Needed: 300,000 a year of the first reduction gear in a hobby servo. It turns on a fixed steel pin of 1.5 mm; z = 0 is the boss on which it rests.

- Driven by a 9-tooth brass pinion: module 0.3, 20 degrees, shift +0.4, 9.0 mm away, teeth from z -0.3 to 1.5.
- Drives a 52-tooth wheel: module 0.3, 20 degrees, addendum 0.95, shift -0.35, 9.45 mm away, teeth from z 1.5 to 3.2. That wheel passes over this gear's larger part and is dropped in after it.
- Another gear on the same pin rests on top at z 3.7.
- A 5.7 mm shaft stands 11.0 mm away; a wall comes within 8.05 mm of the pin's axis.
- Runs greased at up to 2,900 rpm. At stall, the driven wheel's teeth take 8.7 N.

The centre distances settle the teeth: 51 on the wheel and 11 on the pinion. Both rows are one moulding, so no joint has to carry the torque between them.

At stall the pinion's roots see about 8.7 / (1.7 x 0.3 x 0.35) = 49 MPa. Acetal yields at about 65 and runs well on steel with grease, so it needs no bush. The bore is 1.55 mm, a running fit used as moulded. Only 0.62 mm of plastic remains between bore and roots, which is the weak spot.

The wheel is a plain disc 1 mm thick, leaving 0.5 mm below the one that passes over it. At 15.66 mm across it clears the wall by 0.2 mm and the shaft by 0.3.

The pinion's upper tips are chamfered to lead the next wheel in. Three gates round the axis fill the disc evenly and keep it round; they sit in dimples, so their stubs stay below the surface.

CAD program (CadQuery, mm):

```python
"""Gear 1, at its height in the servo: the brief's z = 0 is z = 22.1 here."""

import math
import cadquery as cq

LEAD_IN = 0.3


class Stage:
    def __init__(self, module, pinion, wheel, shift, pressure_angle, addendum):  # shift: + on the pinion, - on the wheel
        self.module = module
        self.pinion = pinion
        self.wheel = wheel
        self.shift = shift
        self.pressure_angle = pressure_angle
        self.addendum = addendum


STAGE_1 = Stage(0.3, 9, 51, 0.4, 20, 1)  # the finest hob is module 0.3
STAGE_2 = Stage(0.3, 11, 52, 0.35, 20, 0.95)
BACKLASH, TIP_CLEARANCE = 0.05, 0.25  # of a pair: in mm, in modules


def pinion_tip(stage):
    return stage.module * (stage.pinion / 2 + stage.addendum + stage.shift)


WHEEL_1_Z, PINION_1_TOP = (22.1, 23.1), 25.8
GEAR_BORE = 1.55  # a running fit on the pins as moulded, on ground core pins
GEAR_GATES = 3
GEAR_GATE_D = 0.7
GATE_SINK = 0.2
GATE_1_R = 2.7


def hole(body, mouth, floor, d, lead_in=LEAD_IN):
    """A cored hole up the axis, d across, with a lead-in at its mouth."""
    bore = cq.Workplane("XY", origin=(0, 0, mouth)).circle(d / 2).extrude(floor - mouth)
    funnel = cq.Solid.makeCone(d / 2 + lead_in, d / 2 - 0.1, lead_in + 0.1, pnt=cq.Vector(0, 0, mouth))
    return body.cut(bore).cut(cq.Workplane(obj=funnel))


def gate_dimples(body, r, z, d):
    """Dimples in a face at z that looks down, evenly round the axis, each with what is left of its gate."""
    dimple = cq.Solid.makeCone((d + 0.8) / 2, (d + 0.6) / 2, GATE_SINK)
    dimples = (
        cq.Workplane("XY", origin=(0, 0, z))
        .polarArray(r, 0, 360, GEAR_GATES)
        .eachpoint(lambda loc: dimple.moved(loc))
    )
    gates = (
        cq.Workplane("XY", origin=(0, 0, z + GATE_SINK / 2))
        .polarArray(r, 0, 360, GEAR_GATES)
        .circle(d / 2)
        .extrude(GATE_SINK / 2)
    )
    return body.cut(dimples).union(gates)


def polar(r, a):
    return (r * math.cos(a), r * math.sin(a))


def teeth(z, stage, count, shift, first):
    """Involute spur teeth with full-round roots at height z; the first tooth points at the angle first."""
    module, alpha, step = stage.module, math.radians(stage.pressure_angle), 2 * math.pi / count
    pitch_r = module * count / 2
    base_r, tip_r, root_r = pitch_r * math.cos(alpha), pitch_r + module * (stage.addendum + shift), pitch_r - module * (stage.addendum + TIP_CLEARANCE - shift)

    def roll(r):
        return math.acos(min(base_r / r, 1))

    def half_angle(r):
        return (math.pi / 2 + 2 * shift * math.tan(alpha) - BACKLASH / module / 2) / count + math.tan(alpha) - alpha - math.tan(roll(r)) + roll(r)

    def round_root(r):
        """The radius down to which an arc reaches that is tangent to both flanks of a gap at r."""
        gap = step / 2 - half_angle(r)
        return r * (math.cos(roll(r)) - math.sin(gap)) / math.cos(roll(r) + gap)

    foot_r = min((root_r + module * k / 200 for k in range(200)), key=lambda r: abs(round_root(r) - root_r))
    start_r = base_r if base_r > foot_r + module / 20 else foot_r
    radii = [start_r + (tip_r - start_r) * (k / 4) ** 1.5 for k in range(5)]
    foot, land = half_angle(start_r), half_angle(tip_r)
    outline = cq.Workplane("XY", origin=(0, 0, z)).moveTo(*polar(foot_r, math.radians(first) - foot))
    for k in range(count):
        a = math.radians(first) + k * step
        if start_r > foot_r:
            outline = outline.lineTo(*polar(start_r, a - foot))
        outline = (
            outline.spline([polar(r, a - half_angle(r)) for r in radii[1:]], includeCurrent=True)
            .threePointArc(polar(tip_r, a), polar(tip_r, a + land))
            .spline([polar(r, a + half_angle(r)) for r in radii[-2::-1]], includeCurrent=True)
        )
        if start_r > foot_r:
            outline = outline.lineTo(*polar(foot_r, a + foot))
        outline = outline.threePointArc(polar(root_r, a + step / 2), polar(foot_r, a + step - foot))
    return outline.close()


def cut_pinion(stage, z0, z1, toward):
    """The stage's pinion, with a tooth pointing at its wheel."""
    return teeth(z0, stage, stage.pinion, stage.shift, toward).extrude(z1 - z0)


def cut_wheel(stage, z0, z1, toward):
    """The stage's wheel, with a gap facing its pinion."""
    return teeth(z0, stage, stage.wheel, -stage.shift, toward + 180 / stage.wheel).extrude(z1 - z0)


def break_tips(body, stage, z, size=LEAD_IN):
    """Chamfers the pinion's tooth tips at its free upper end z, to slide into mesh."""
    tip, edge = pinion_tip(stage) + 0.05, size + 0.05
    ring = (
        cq.Workplane("XZ")
        .polyline([(tip - edge, z), (tip, z), (tip, z - edge)])
        .close()
        .revolve(360, (0, 0, 0), (0, 1, 0))
    )
    return body.cut(ring)


gear = cut_wheel(STAGE_1, *WHEEL_1_Z, -90)
gear = gear.union(cut_pinion(STAGE_2, WHEEL_1_Z[1], PINION_1_TOP, -90))
gear = break_tips(gear, STAGE_2, PINION_1_TOP)
gear = hole(gear, WHEEL_1_Z[0], PINION_1_TOP, GEAR_BORE, 0.15)
gear = gate_dimples(gear, GATE_1_R, WHEEL_1_Z[0], GEAR_GATE_D)

result = gear
```
